- Closes one side of a drone's camera ball, covers the leads there, and stops the ball's tilt. Two a drone, 240 a year.
- Datum: the ball's centre; z outward along the tilt axis, y up.
- Envelope: within a sphere of 46.5 mm radius.
- Yoke, which carries the cap: a 3 mm cheek with its outer face at z 33.8. Three pads rise to z 35.8 at x 0, y -20 and x ±17.3, y 10, with pilot holes for 2.2 mm screws, heads 4.2 mm across. It has a 4.3 mm hole at x 0, y 25.
- Tilting ball, behind the cheek: flat side at z 30, with an arc groove 5.6 mm wide and 2.8 mm deep at a radius of 25 mm. Its ends are the limits of tilt.
- Leads near the axis reach z 40.
- The tilt motor can drive against the stop with 0.15 N m.
- Outdoors, -20 to 45 °C.

Cover and stop can be one piece, since the yoke's hole lines up with the groove. I print it in nylon powder: a domed shell with columns and a long peg, at a number too small for a mould.

The dome is 1.5 mm thick and follows the ball's sphere. Its rim lies on the cheek at z 33.8, 64 mm across, and the hollow clears the leads. Three columns, 7.2 mm thick, stand on the yoke's pads. Counterbores of 5 mm sink the screw heads and leave 1.5 mm under them.

The peg, 4 mm thick, passes through the cheek and enters the groove by 2 mm, 0.8 mm short of its floor. At the stop it takes 6 N (0.15 N m / 25 mm). The cheek's hole leaves it 0.15 mm a side, more than it bends, so the dome alone holds it, 8.4 mm from the load: 8 MPa in bending, where printed nylon bears over 40 MPa. Its tip has a 0.3 mm chamfer to find the hole.

CAD program (build123d, mm):

```python
"""Cheek cap. z points away from the ball's centre."""

import math
from build123d import *

CLEAR = {2.2: 2.5, 2.5: 2.9, 3: 3.4, 4: 4.5, 10: 10.5}  # clearance holes by screw size
BALL_R = 46.5
DRUM_X, ARM_GAP, YOKE_T = 30, 0.8, 3
CHEEK_X = DRUM_X + ARM_GAP + YOKE_T
CHEEK_SCREW_R = 20
CHEEK_SEAT = 1.5
CHEEK_BOSS = 2
TILT_PEG_D, TILT_PEG_R, TILT_PEG_REACH = 4, 25, 2  # tilt stop: a peg on each cheek cap reaches into a groove in the ball's side
UP = (Align.CENTER, Align.CENTER, Align.MIN)


def sin(degrees):
    return math.sin(math.radians(degrees))


def cos(degrees):
    return math.cos(math.radians(degrees))


def ring(radius, count, start=0):
    return [(radius * cos(start + 360 * k / count), radius * sin(start + 360 * k / count)) for k in range(count)]


with BuildPart() as cap:
    Sphere(BALL_R)
    Sphere(BALL_R - 1.5, mode=Mode.SUBTRACT)
    with Locations(*[(x, y, CHEEK_X + CHEEK_BOSS) for x, y in ring(CHEEK_SCREW_R, 3, 270)]):
        Cylinder(3.6, 10, align=UP)
    split(bisect_by=Plane.XY.offset(CHEEK_X))
    with Locations((0, TILT_PEG_R, DRUM_X - TILT_PEG_REACH)):
        Cylinder(TILT_PEG_D / 2, BALL_R - DRUM_X, align=UP)
    chamfer(cap.edges().group_by(Axis.Z)[0], 0.3)
    Sphere(BALL_R, mode=Mode.INTERSECT)
    with Locations(*[(x, y, CHEEK_X + CHEEK_BOSS + CHEEK_SEAT) for x, y in ring(CHEEK_SCREW_R, 3, 270)]):
        Cylinder(CLEAR[2.2] / 2, 10, mode=Mode.SUBTRACT)
        Cylinder(2.5, 10, align=UP, mode=Mode.SUBTRACT)

result = cap.part
```
